Both jaws of an electric gripper run in this part, under the housing. Datum: middle of its underside, x along the travel, y to the back, z up.
- Housing foot, 75 x 34, at z 11: M3 threads 7.5 deep at (±23, ±13); 3 mm dowels standing 5.5 at (-18, -12) and (18, 12).
- Sliders: 12 wide, tops at z 5. A 4 mm pin on each rises to the drive and moves between x ±24.5 and ±13.5. It needs end stops here.
- Two hardened race strips, 64 x 7.4 x 5.3: faces at y ±6.6, roller line at z 2.3, back corners chamfered 2.2, M3 threads at x ±11 and ±29, y ±11.3, notches at x ±23. The rear strip must be pressed forward until no play is left, again at each overhaul.
- Ball bearing, 12 x 4, on the centre, top at z 10.8: 160 N radial.
- Each jaw: 6.4 N m, 150 N along z.
- 1,500 a year, indoors.

Since the strips bring the hard races, the rail can stay soft. It is milled from 420 stainless, 75 x 34 x 11 mm, with 5.7 mm of metal above the sliders, and 5 mm at the slot's two mouths.

The strips' pocket is 64.2 x 28.2 mm and lies 0.1 mm toward the back. The front strip touches its wall and the rear one keeps 0.2 mm of room. Four M3 threads in the 2.8 mm back wall, at roller height, take the preload screws. Steel suits threads that short when they are turned again at each overhaul.

Each drive pin has a window of 15.2 x 4.4 mm, whose ends stop it 0.1 mm past its travel. The bearing's seat is blind, with a 1.2 mm floor that keeps the gears closed from below. A shallow relief under the inner ring lets it turn freely.

The housing's screws go in from below through the strips' notches. One dowel has a hole, the other a slot pointing at it.

The model, in CadQuery:

```python
"""Guide rail."""

from math import atan2, degrees
import cadquery as cq

CLEAR = {2: 2.4, 2.5: 2.7, 3: 3.4, 4: 4.5}
COUNTERBORE = {2: 4.3, 3: 6}
LEAD_IN = 0.3
SLOT_PLAY, SLOT_FIT = 0.5, 0.02  # the second dowel of a pair stands in a slot that points at the first: its play along and across
LENGTH, THICK = 75, 34  # of rail and foot
TRAVEL = 11  # of each jaw
OPEN_GAP = 42
OVERTRAVEL = 0.1  # to the hard stops
POST_X = 10
JAW_Y = 12
SLIDER_OUT = 6.8
SLIDER_IN = 9.8
JAW_X = (OPEN_GAP + POST_X) / 2
SLIDER_X = (SLIDER_OUT - SLIDER_IN) / 2
DRIVE_PIN = 4
PIN_X = JAW_X + SLIDER_X
RAIL_Z, RAIL_H = 28, 11
SLOT_W, SLOT_H = 14.5, 6
ROOF_Z = 5.3  # between its mouths the slot's roof lies 0.3 over the sliders
RAIL_SCREW_X, SCREW_Y, RAIL_DOWEL_X, RAIL_DOWEL_Y = 23, 13, 18, 12
RAIL_SCREW = 3
RAIL_DOWEL = 3
RAIL_SCREWS = [(i * RAIL_SCREW_X, j * SCREW_Y) for i in (-1, 1) for j in (-1, 1)]
RAIL_DOWELS = [(-RAIL_DOWEL_X, -RAIL_DOWEL_Y), (RAIL_DOWEL_X, RAIL_DOWEL_Y)]
WINDOW_L, WINDOW_W = DRIVE_PIN + TRAVEL + 2 * OVERTRAVEL, DRIVE_PIN + 0.4
WINDOWS = [(i * (PIN_X - TRAVEL / 2), 0) for i in (-1, 1)]
RACE_GAP, RACE_Z = 0.6, 30.3
RACE_Y = (JAW_Y + RACE_GAP) / 2
STRIP_L = 64
STRIP_W = 7.4
STRIP_Y = RACE_Y + RACE_GAP / 2
STRIP_SCREW = 3
STRIP_SCREW_SINK = 3.5
STRIP_SCREW_Y = 11.3
STRIP_SCREWS_X = (-29, -11, 11, 29)  # at the ends of each roller row; a preload screw stands behind each
STRIP_SCREWS = [(x, j * STRIP_SCREW_Y) for j in (-1, 1) for x in STRIP_SCREWS_X]
GRUB = 3
POCKET_L, POCKET_R, GIB_ROOM = STRIP_L + 0.2, 2.1, 0.2  # the pocket's ends stay just clear of the cages at each full opening
POCKET_W = 2 * (STRIP_Y + STRIP_W) + GIB_ROOM
BEARING_D = 12
BEARING_W = 4
BEARING_SEAT = BEARING_D - 0.005
BEARING_DEEP, BEARING_RELIEF_D, BEARING_RELIEF = BEARING_W + 0.2, 10, 0.3


def reamed(d, deep, lead_in=LEAD_IN):
    """What the bearing's flat-bottomed seat with its lead-in takes away, from z = 0 down."""
    return (
        cq.Workplane("XZ")
        .polyline([(0, 0), (d / 2 + lead_in, 0), (d / 2, -lead_in), (d / 2, -deep), (0, -deep)])
        .close()
        .revolve(360, (0, 0), (0, 1))
    )


def dowel_slot(d, first, second):
    """The slot for the second dowel of a pair, from above."""
    angle = degrees(atan2(second[1] - first[1], second[0] - first[0]))
    return (
        cq.Workplane("XY", origin=(second[0], second[1], ROOF_Z))
        .slot2D(d + SLOT_PLAY, d + SLOT_FIT, angle)
        .extrude(RAIL_H)
    )


top = cq.Workplane("XY", origin=(0, 0, RAIL_H))
underside = cq.Workplane(cq.Plane(origin=(0, 0, 0), xDir=(1, 0, 0), normal=(0, 0, -1)))

mouths = (
    cq.Workplane("XY")
    .rarray(POCKET_L + SLOT_W, 1, 2, 1)
    .rect(SLOT_W, SLOT_W)
    .extrude(SLOT_H)
    .edges("|Z")
    .fillet(POCKET_R)
)
rail = (
    cq.Workplane("XY")
    .box(LENGTH, THICK, RAIL_H, centered=(True, True, False))
    .cut(cq.Workplane("XY").box(LENGTH, SLOT_W, ROOF_Z, centered=(True, True, False)))
    .cut(mouths)
)

# The pocket of the race strips, their screws from above, and the gib's preload screws from behind
pocket = (
    cq.Workplane("XY", origin=(0, GIB_ROOM / 2, 0))
    .rect(POCKET_L, POCKET_W)
    .extrude(ROOF_Z)
    .edges("|Z")
    .fillet(POCKET_R)
)
grubs = (
    cq.Workplane("XZ", origin=(0, THICK / 2, 0))
    .pushPoints([(x, RACE_Z - RAIL_Z) for x in STRIP_SCREWS_X])
    .circle(GRUB / 2)
    .extrude(THICK / 2 - STRIP_Y)
)
rail = (
    rail.cut(pocket)
    .copyWorkplane(top)
    .pushPoints(STRIP_SCREWS)
    .cboreHole(CLEAR[STRIP_SCREW], COUNTERBORE[STRIP_SCREW], STRIP_SCREW_SINK)
    .cut(grubs)
)

# The drive pins' windows, and the blind seat of the pinion's bearing
windows = (
    cq.Workplane("XY", origin=(0, 0, ROOF_Z))
    .pushPoints(WINDOWS)
    .slot2D(WINDOW_L, WINDOW_W)
    .extrude(RAIL_H)
)
rail = (
    rail.cut(windows)
    .cut(reamed(BEARING_SEAT, BEARING_DEEP).translate((0, 0, RAIL_H)))
    .copyWorkplane(top)
    .hole(BEARING_RELIEF_D, BEARING_DEEP + BEARING_RELIEF)
)

rail = (
    rail.copyWorkplane(underside)
    .pushPoints(RAIL_SCREWS)
    .cboreHole(CLEAR[RAIL_SCREW], COUNTERBORE[RAIL_SCREW], ROOF_Z)
    .copyWorkplane(top)
    .pushPoints(RAIL_DOWELS[:1])
    .cskHole(RAIL_DOWEL, RAIL_DOWEL + 2 * LEAD_IN, 90)
    .cut(dowel_slot(RAIL_DOWEL, *RAIL_DOWELS))
)
x, y = RAIL_DOWELS[1]
rail = rail.edges(
    cq.selectors.BoxSelector(
        (x - RAIL_DOWEL, y - RAIL_DOWEL, RAIL_H - 0.1),
        (x + RAIL_DOWEL, y + RAIL_DOWEL, RAIL_H + 0.1),
        boundingbox=True,
    )
).chamfer(LEAD_IN)

result = rail
```
